The body of a coil winder's permanent-magnet motor must carry the magnets' flux, 1.23 mWb a pole, and hold them 0.75 mm from the armature. From the belt-side shield's flange, with the other shield's at 112 mm, it takes a 105.94 mm spigot, 5 mm long, at each end, the first over a 1 mm baffle with ears 105.6 mm across; two 120 degree magnets, 64 mm long and 101.9 mm across their backs, centred above and below; 3 mm pins at 86 mm, 63 degrees either side of the bottom, and at 108.5 mm, 40 degrees below horizontal at the rear; and an M12 x 1.5 gland at 98 mm, 30 degrees below horizontal in front. A steel foot with a 55 mm radius saddle carries it among workshop dust; 2,000 a year.

Since the shell closes the magnetic circuit, it is a steel tube, S235, 110 mm outside and 102 mm inside. Half of a pole's flux passes each side. The steel is scarcest at the gland's hole, with 82 mm of full wall, 6 mm of spot face and 12 mm of register: 0.62 mWb / (4 x 82 + 3.25 x 6 + 2 x 12 mm²) is about 1.67 T if it spreads over the full length. A 2 mm wall would need 3.2 T there, more than steel carries.

The foot is welded on first. Only then are the bore, the registers and the end faces cut, because welding would distort them and the armature has just 0.75 mm of air.

- The registers are 106 mm across and 5.95 mm deep. Spigot and baffle add up to 6 mm, so the shield squeezes the ears by 0.05 mm.
- Two pin holes flank the lower magnet; the third, near the end, sets the brush shield's angle.
- The gland's thread has an 18 mm spot face, which seats it flat on the round wall. At 0.3 mm deep, the flat would be only 11.5 mm wide round the shell, less than the 12 mm hole. The spot face is therefore sunk 0.75 mm; that clears the full 18 mm and leaves 3.25 mm of wall, just over two turns of thread.

The part in CadQuery (millimetres):

```python
"""Motor shell. Steel tube that closes the magnets' circuit, with a register for a shield at each end.

The origin is on the axis at mid-length: the belt-side end is at z = -56, -y is up and +x is the rear.
The y values below run along the axis too, but count from a plane 47 inside the belt-side end.
"""

from math import asin, cos, degrees, radians, sin
import cadquery as cq

SIDES = (-1, 1)
GROOVED_PIN = (3, 8, 5.2, 1.8)  # ISO 8746: diameter, length, head across and high
GRIP_HOLE = 12  # the gland's thread, M12 x 1.5
GLAND_L = 22
MOTOR_D, SHELL_Y = 110, (-47, 65)
SHELL_L, MOTOR_Y = SHELL_Y[1] - SHELL_Y[0], sum(SHELL_Y) / 2
SHELL_BORE = 102
SPIGOT_D = 106
SPIGOT_L = 5
BAFFLE_T = 1
EAR_NIP = 0.05
REGISTER_L = SPIGOT_L + BAFFLE_T - EAR_NIP
LEAD_Y = 51
LEAD_TURN = 210
GLAND_SEAT = (18, 0.75)  # diameter and depth of the spot face under the motor's gland
MAGNET_ARC = 120
STOP_Y, STOP_PLAY = MOTOR_Y + 30, 1  # two pins flank the lower magnet, whose fired edges stray 0.5 each
STOP_ANGLE = MAGNET_ARC / 2 + degrees(asin((GROOVED_PIN[0] / 2 + STOP_PLAY) / (MOTOR_D / 2 - GROOVED_PIN[1])))
INDEX_TURN = 320
INDEX_DEPTH = 3.5


def polar(radius, angle):
    return radius * cos(radians(angle)), radius * sin(radians(angle))


def radial(y, radius, turn):
    """Beside the shell's axis, with z pointing away from it and x along it; turn runs from +x toward -y."""
    c, s = polar(1, -turn)
    return cq.Plane(origin=(radius * c, radius * s, y - MOTOR_Y), xDir=(0, 0, 1), normal=(c, s, 0))


SHELL_PINS = ([radial(STOP_Y, MOTOR_D / 2, 270 + side * STOP_ANGLE) for side in SIDES]
              + [radial(SHELL_Y[1] - INDEX_DEPTH, MOTOR_D / 2, INDEX_TURN)])
LEAD_OUT = radial(LEAD_Y, MOTOR_D / 2 - GLAND_SEAT[1], LEAD_TURN)

shell = (
    cq.Workplane("XY")
    .circle(MOTOR_D / 2)
    .extrude(SHELL_L / 2, both=True)
    .edges("%CIRCLE")
    .chamfer(0.4)
    .faces(">Z")
    .workplane()
    .hole(SHELL_BORE)
    .faces(">Z")
    .workplane()
    .hole(SPIGOT_D, REGISTER_L)
    .faces("<Z")
    .workplane()
    .hole(SPIGOT_D, REGISTER_L)
)

# Spot-faced and tapped M12 x 1.5 for the lead's gland
shell = shell.cut(cq.Workplane(LEAD_OUT).circle(GLAND_SEAT[0] / 2).extrude(GLAND_L))
shell = shell.cut(cq.Workplane(LEAD_OUT).circle(GRIP_HOLE / 2).extrude(-6))

for at in SHELL_PINS:
    shell = shell.cut(cq.Workplane(at).circle(GROOVED_PIN[0] / 2).extrude(-6))

result = shell
```
